We need a cover for the open front of a small indoor robot's lower body. It keeps fingers and dust off the drives, and comes off for service. Fifty a year.

Measure x from the middle, y forward from the wheel axle, z from the floor. Two side plates have outer faces at x ±148 and square front edges at y 112. Each has M4 threads through it at y 97, z 42 and 180. Below lies a tray, top face at z 21.5, reaching x ±151. Its nose turns up between the plates to z 38.5, front face at y 112. Above is a flat floor at z 206. Wheels of 200 mm diameter turn outside x ±157. At the front corners, stay behind y 125.

A motor driver board lies inside at z 30.5, up to y 94, and needs air. The cover carries no load beyond a knock from a shoe.

The cover has to close a front 296 mm wide, reach two screws on each side and let air in. One strip of 1.5 mm 5052 does this with two bends: laser-cut, brushed, folded and powder coated.

Its wings lie on the side plates' outer faces and run back to y 87.5, past the screws at y 97. With their 1.5 mm they stay 7.3 mm clear of the wheels. The front's inner face stands at y 113.5. That 1.5 mm gap equals the inside bend radius, so the plates' square corners just miss the bends. The wings' inner faces are 296.4 mm apart, 0.2 mm a side more than the plates need. At 296 mm, exactly the width over the plates, a powder coat of some 0.08 mm on each wing would make the cover about 0.16 mm too tight. With the coat on, 0.12 mm a side remains, which the screws draw up.

It is 181 mm high, from z 22 to 203. This leaves 0.5 mm over the tray and 3 mm under the floor above, so it pulls straight off forward.

Nine upright slots, 4 × 40 mm at 12 mm pitch, admit air. They start at z 40, just above the tray's turned-up nose, which would block anything lower.

The model, in CadQuery:

```python
"""Front cover. Wraps round the side plates' front edges. x and y are the robot's; z = 0 is the cover's lower edge, 22 above the floor"""

import cadquery as cq

THIN, SHEET, PLATE = 1.5, 2, 3
BEND_R = {THIN: 1.5, SHEET: 2, PLATE: 4}
CLEAR = {3: 3.4, 4: 4.5, 5: 5.5, 6: 6.6}
EDGE_BREAK = 0.3  # the outer sheets are too large to tumble, and are brushed on both faces while flat
BODY_X, CLEARANCE, DRUM_BOTTOM = 148, 15, 206
TRAY_UNDER = CLEARANCE + 3.5  # heads and nuts hang below it
SIDE_FRONT = 112
TRAY_TOP = TRAY_UNDER + PLATE
COVER_Y, COVER_WRAP, COVER_SCREW_Y, COVER_SCREW_Z = SIDE_FRONT + THIN, 26, 97, (42, 180)
COVER_BOTTOM, COVER_TOP = TRAY_TOP + 0.5, DRUM_BOTTOM - 3
COVER_SLOT, COVER_SLOT_PITCH, COVER_SLOTS, COVER_SLOT_Z = (40, 4), 12, 9, 60  # air for the motor board
COVER_PLAY = 0.2  # each side, room for the powder coat between wing and side plate
BOX_PLAY = 0.1  # here it only helps to set BOX_X, how far out the screw holes are cut
BOX_X = BODY_X + BOX_PLAY + SHEET

brushed = True

back, height = COVER_Y - COVER_WRAP, COVER_TOP - COVER_BOTTOM
wing = BODY_X + COVER_PLAY  # inner face
outer = wing + THIN

cover = (
    cq.Workplane("XY")
    .polyline([
        (-wing, back), (-wing, COVER_Y), (wing, COVER_Y), (wing, back),
        (outer, back), (outer, COVER_Y + THIN), (-outer, COVER_Y + THIN), (-outer, back),
    ])
    .close()
    .extrude(height)
)
cover = cover.edges("|Z").edges(">>Y[-2]").fillet(BEND_R[THIN])
cover = cover.edges("|Z").edges(">Y").fillet(BEND_R[THIN] + THIN)

screw_holes = (
    cq.Workplane("YZ")
    .pushPoints([(COVER_SCREW_Y, z - COVER_BOTTOM) for z in COVER_SCREW_Z])
    .circle(CLEAR[4] / 2)
    .extrude(BOX_X, both=True)
)
slots = (
    cq.Workplane("XZ", origin=(0, COVER_Y, COVER_SLOT_Z - COVER_BOTTOM))
    .rarray(COVER_SLOT_PITCH, 1, COVER_SLOTS, 1)
    .slot2D(*COVER_SLOT, angle=90)
    .extrude(SHEET, both=True)
)
cover = cover.cut(screw_holes).cut(slots)

if brushed:
    # Where the outline and the windows meet the sheet's two faces. Small holes are left out.
    slot_x = COVER_SLOT_PITCH * COVER_SLOTS / 2
    slot_z = COVER_SLOT_Z - COVER_BOTTOM
    around_slots = cq.selectors.BoxSelector(
        (-slot_x, COVER_Y - 1, slot_z - COVER_SLOT[0] / 2 - 1),
        (slot_x, COVER_Y + THIN + 1, slot_z + COVER_SLOT[0] / 2 + 1),
    )
    windows = cover.edges(around_slots).edges("not |Y")
    outline = cover.edges("(|Z and <Y) or ((<Z or >Z) exc <Y)")
    cover = outline.add(windows).chamfer(EDGE_BREAK)

result = cover
```
